A load cell's strain gauges sit in a waist between two flanges and need a closed jacket. Stations count from the waist's middle, forward positive; "top" is the side of the cable outlet.

- Waist: from −8 to 8, round a 54 mm web. Silicone gel covers gauges and wires out to 74 mm diameter.
- Rear flange: 90 mm, with a flat on top 42 from the axis. Front flange: 88 mm, its flat at 41. Six M5 threads on a 75 mm circle run through it into the waist; their screws are in before anything is poured, sealed with thread-locking compound, and end 1 mm short of the waist.
- The outlet post stands on the rear flat and reaches over the waist. Its 4.8 mm wire hole is at −4.5, and must be closed from below.
- The wires, a 3 mm bundle, rise there.
- A 90 mm bore surrounds it all.
- The jacket must not take a measurable share of the 30 kN thrust.
- Oil mist, grease. 300 a year.

Only something poured in place closes round wires that are already soldered, so the jacket is cast polyurethane in a soft grade. It lies over the gel as a ring from 74 to 82 mm, filling the waist's 16 mm of length. At a stiffness of some 10 N/mm² its 980 mm² take about 0.03% of the load; the steel web takes the rest.

The 82 mm outside is level with the front flange's flat, and so 1 mm below the post. On top a gate, 8 long and 10 wide, rises that last millimetre to the rear flat. It covers the post's wire hole and grips the bundle.

The cell lies with its flats upward for pouring. Two PTFE halves close on the flanges from the sides, the wires stand in the gate, and the gate is struck off level with the flat.

CAD program (OpenSCAD, mm):

```openscad
// Cell potting. Closes the cell's waist and grips the bridge's wires. Under it, gauges, joints and wires lie in silicone gel; neither carries thrust.
// Z = 0 is the waist's middle; Z runs forward and Y to the top. Names that end in _X count from a face 17 mm behind that middle.

$fn = 192;

CELL_X = -7;
CELL_FOOT_T = 16;
CELL_WEB_L = 16;
CELL_FLAT_H = 42;
CELL_HEAD_FLAT_H = 41;
GAUGE_X = CELL_X + CELL_FOOT_T + CELL_WEB_L / 2;
GEL_D = 74;
POTTING_D = 2 * CELL_HEAD_FLAT_H;
BRIDGE_LEAD_D = 3;
POTTING_GATE = [8, 10];  // along the axis, across it
WIRE_HOLE_X = 12.5;
eps = 0.01;

// A ring about Z.
module ring(bore, d, z0, z1) {
    translate([0, 0, z0])
        linear_extrude(z1 - z0)
            difference() {
                circle(d = d);
                circle(d = bore);
            }
}

// The gate, struck off level with the foot's flat: it closes the post's wire hole from below.
module gate() {
    t = (POTTING_D - GEL_D) / 2;
    translate([-POTTING_GATE[1] / 2, CELL_FLAT_H - t, -CELL_WEB_L / 2])
        cube([POTTING_GATE[1], t, POTTING_GATE[0]]);
}

module wire_hole() {
    translate([0, CELL_FLAT_H + eps, WIRE_HOLE_X - GAUGE_X])
        rotate([90, 0, 0])
            cylinder(d = BRIDGE_LEAD_D, h = CELL_FLAT_H + eps);
}

difference() {
    union() {
        ring(GEL_D, POTTING_D, -CELL_WEB_L / 2, CELL_WEB_L / 2);
        gate();
    }
    wire_hole();
}
```
